Exhaust draws room air into a drum bay through slots in each of its two doors. A sliding plate behind the slots sets how much air enters.

- Datum: the middle of the row of slots, seen from outside.
- The door has 14 upright slots, 102 x 12 mm with round ends, at 35, 65 and so on to 215 mm to each side.
- Two fixed buttons, 20 mm in diameter, stand on the door's back at 255 mm to each side. Their 30 mm heads leave a gap of 1.7 mm. They are welded to the door after the plate is laid in place, through its slots.
- An M6 stud at the plate's middle passes through the door. A wing nut on it locks any setting.
- Travel: 15 mm to the right, from shut to fully open, with a stop at each end.
- Room on the door's back: 355 mm to each side, 150 mm above and below.
- Moved by finger, in NMP vapour.
- 80 a year.

The door's slots are 12 mm wide at a pitch of 30, which leaves bars of 18. A plate with the same slots, set half a pitch to the left, covers them all: each slot is lapped by at least 3 mm on both sides. Moved 15 mm to the right, all 14 slots line up and open 14 x 11.9 = 167 cm².

The plate is laser-cut from 1.5 mm 304 sheet, which stands NMP vapour bare. In the 1.7 mm gap under the buttons' heads it keeps 0.2 mm of play, so it slides by finger.

The buttons run in two slots of 35 x 20.3 mm. The length less the button's 20 mm gives the 15 mm of travel, so the slot ends are the stops. The 0.3 mm in height guides the plate without jamming.

At 126 mm high it laps the air slots by 12 mm above and below. It is 570 mm long, to take in both buttons.

The part in CadQuery (millimetres):

```python
"""Shutter."""

import cadquery as cq

SKIN = 1.5
VENT_L = 102
VENT_W = 12
VENT_PITCH = 30
VENT_X = [side * (35 + VENT_PITCH * i) for side in (-1, 1) for i in range(7)]
SHUTTER_TRAVEL, SHUTTER_BUTTONS, BUTTON_D = VENT_PITCH / 2, (-255, 255), 20


def make_shutter():
    return (
        cq.Workplane("XY", origin=(0, 0, -SKIN))
        .rect(570, VENT_L + 24)
        .extrude(SKIN)
        .edges("|Z")
        .fillet(5)
        .faces(">Z")
        .workplane(origin=(0, 0, 0))
        .pushPoints([(x - SHUTTER_TRAVEL, 0) for x in VENT_X])
        .slot2D(VENT_L, VENT_W, 90)
        .cutThruAll()
        .pushPoints([(x - SHUTTER_TRAVEL / 2, 0) for x in SHUTTER_BUTTONS])
        .slot2D(SHUTTER_TRAVEL + BUTTON_D, BUTTON_D + 0.3)
        .cutThruAll()
    )


result = make_shutter()
```
